- Leads one cable and one air hose, each 4 mm thick, into the end of a swinging tube in a robot's wrist.
- Datum: the tube's end face, with outward positive.
- The tube is hard-chromed steel, Ø11.96 outside, Ø10.5 inside. It turns ±120° inside the bush, which stands still.
- A fixed bracket, 3 mm thick, lies from 0 to +3, with a Ø20 hole on the tube's axis. The bush must stay in it without screws.
- A pulley's cap spins with its face at −3.5.
- A cover's inner wall is at +12.5; the lines turn sideways in front of it.
- The lines twist and rub at every wrist movement, two shifts a day. No grease can be added.
- 1,000 a year.

Two soft lines and a turning steel tube both rub here without added grease, which points to acetal. The part is round throughout, so it is turned from bar.

The body is Ø20.08, a light press in the bracket's hole. A Ø23 flange on the tube's side sets its depth. The flange is 2.5 mm thick and so stays 1 mm clear of the spinning cap.

The tube runs in a Ø12.2 bore with about 0.24 mm of play. Beyond its end the bore narrows to 10.2 mm, slightly less than the tube's own 10.5. The lines therefore lie on plastic and can't catch the tube's moving rim. A 0.5 mm gap keeps that step off the tube's end.

The outer mouth is rounded with a 4 mm radius, nearly the whole wall, so that the lines turn sideways over a curve.

The part in CadQuery (millimetres):

```python
"""Tube bush. z runs outward from the wrist's centre, so the tube's end face, the brief's datum, lies at z = 78."""

import cadquery as cq

LEAD_IN = 0.5
SLIP = 0.04
WRIST_TUBE = (12, 10.5, 78)
TUBE_BUSH, BUSH_FLANGE, BUSH_BELL, BUSH_PLAY = 20, (23, 2.5), 4, 0.2

BUSH_LOW, BUSH_STEP, BUSH_THROAT = WRIST_TUBE[2] - BUSH_FLANGE[1], WRIST_TUBE[2] + 0.5, WRIST_TUBE[1] - 0.3
TUBE_BUSH_SECTION = [
    ((WRIST_TUBE[0] + BUSH_PLAY) / 2, BUSH_LOW),
    (BUSH_FLANGE[0] / 2, BUSH_LOW),
    (BUSH_FLANGE[0] / 2, WRIST_TUBE[2]),
    (TUBE_BUSH / 2 + SLIP, WRIST_TUBE[2]),
    (TUBE_BUSH / 2 + SLIP, BUSH_STEP + BUSH_BELL + 0.5),
    (BUSH_THROAT / 2, BUSH_STEP + BUSH_BELL + 0.5),
    (BUSH_THROAT / 2, BUSH_STEP),
    ((WRIST_TUBE[0] + BUSH_PLAY) / 2, BUSH_STEP),
]

result = (
    cq.Workplane("XZ")
    .polyline(TUBE_BUSH_SECTION)
    .close()
    .revolve(360, (0, 0), (0, 1))
    .faces("<Z")
    .edges()
    .chamfer(0.3)
    .faces(">Z")
    .edges(cq.selectors.RadiusNthSelector(-1))
    .chamfer(LEAD_IN)
    .faces(">Z")
    .edges(cq.selectors.RadiusNthSelector(0))
    .fillet(BUSH_BELL)
)
```
